A ball screw lifts the robot, and this part joins its fixed bearing to its motor, one above the other on one axis. It hangs under the foot of a vertical spine. Datum: the foot's face and the screw's axis, y to the rear.

- The spine's foot covers y 28 to 80. It has two M8 threads at x ±54, y 54.
- The bearing unit has a 36 mm body, 17 deep, and a 44 mm square flange with four M4 screws on a 44 mm circle. It goes in from above.
- The servo motor has an 80 mm frame, a 70 mm pilot 3 high, and four M6 screws on a 90 mm circle. Its flange lies 84 below the datum.
- The coupling is 40 mm across, from 28 to 64 below; its two clamp screws point forward at x 14.5, 34 and 58 below.

Rated thrust is 2,500 N up or down, and the motor's peak gives 7,500 N. Down to 70 below the datum, all this stands inside a can of 432 mm bore, centred at y −120. Sixty a year.

Bearing and motor must share one axis, or the coupling wears. So one solid block of 6061-T6 carries both, and their seats are bored in a single milling set-up.

The block is 130 x 124 x 84 mm. Its rear corners come within 6 mm of the can. From the top, a 36 mm bore 18 long holds the bearing's body. Below that it widens to 44 mm, 2 mm clear of the coupling all round, and ends in a 70 mm seat 4 deep for the motor's pilot.

Two long M8 screws pass right through at x ±54, outside the 80 mm motor, so they can be reached from below with the motor on. When the screw presses the block down with 2,500 N, the block tips about the spine's rear edge: 2,500 x 80 / 26 gives 7.7 kN, or 3.8 kN on each screw. At the peak of 7,500 N it is 23 kN, or 11.5 kN on each. M8 of class 8.8 takes that: tightened to 25 N m, each screw holds about 15 kN, so the block can't tip off. At 2,500 N the joint stays shut. At the peak its front half opens slightly: the pressure left on the foot, 30 less 7.5 kN, then centres (30 x 26 - 7.5 x 80) / 22.5 = 8 mm from the rear edge, and the joint stays shut only from 17 mm on, a third of the foot's depth. Stainless screws of class 70 hold only about 11 kN, so they won't do here.

Two 9 mm holes from the front lead a key to the coupling's clamp screws.

CAD program (OpenSCAD, mm):

```openscad
// Screw mount. z = 0 is the face of the spine's foot; y counts from the can's axis, so the screw's axis lies at y = 120.

$fn = 96;

STAGE_W = 180;
BAR_T = 30;
GUIDE_H = 28;
SPINE_T = 20;
RIB_H = 32;
SPINE_Y = STAGE_W / 2 + BAR_T + GUIDE_H;
SPINE_BACK = SPINE_Y + SPINE_T + RIB_H;
SCREW_Y = 120;
MOUNT_H = 84;
COUPLING_Z = 20 - MOUNT_H;
COUPLING_SCREWS = [[14.5, 6], [14.5, 30]];
MOUNT_FRONT = 76;
MOUNT_BOLTS = [for (x = [-54, 54]) [x, (SPINE_Y + SPINE_BACK) / 2]];
CLEAR_M8 = 9;
LEAD_IN = 0.5;
ORIGIN = [[0, 0]];
eps = 0.01;

function circle_of(count, radius, start = 0) =
    [for (k = [0 : count - 1]) let (a = start + 360 * k / count) radius * [cos(a), sin(a)]];

function shifted(points, offset) = [for (p = points) p + offset];

// Turns a face's outward z to the underside of the mount.
module under() {
    translate([0, 0, -MOUNT_H]) mirror([0, 0, 1]) children();
}

// Turns a face's outward z to the front of the mount.
module front() {
    translate([0, MOUNT_FRONT, 0]) rotate([90, 0, 0]) children();
}

module holes(at, d, depth) {
    for (p = at)
        translate([p[0], p[1], -depth]) cylinder(d = d, h = depth + eps);
}

// Metric coarse threads, at their major diameter.
module tapped(at, d, depth) {
    holes(at, d, depth);
}

// A bore with a lead-in.
module seat(d, depth, at = ORIGIN) {
    holes(at, d, depth);
    for (p = at)
        translate([p[0], p[1], -LEAD_IN - eps])
            cylinder(r1 = d / 2 - eps, r2 = d / 2 + LEAD_IN + eps, h = LEAD_IN + 2 * eps);
}

MOTOR_SCREWS = circle_of(4, 45, 45);
SUPPORT_SCREWS = circle_of(4, 22, 45);
axis = [0, SCREW_Y];

module mount() {
    difference() {
        translate([-130 / 2, MOUNT_FRONT, -MOUNT_H])
            cube([130, SPINE_BACK - MOUNT_FRONT, MOUNT_H]);

        seat(36, MOUNT_H, [axis]);
        tapped(shifted(SUPPORT_SCREWS, axis), 4, 12);

        under() {
            holes([axis], 44, MOUNT_H - 18);
            seat(70, 4, [axis]);  // the motor's pilot
            tapped(shifted(MOTOR_SCREWS, axis), 6, 16);
            holes(MOUNT_BOLTS, CLEAR_M8, MOUNT_H + eps);
        }

        front() holes(shifted(COUPLING_SCREWS, [0, COUPLING_Z]), 9, 40);  // way in to the coupling's screws
    }
}

mount();
```
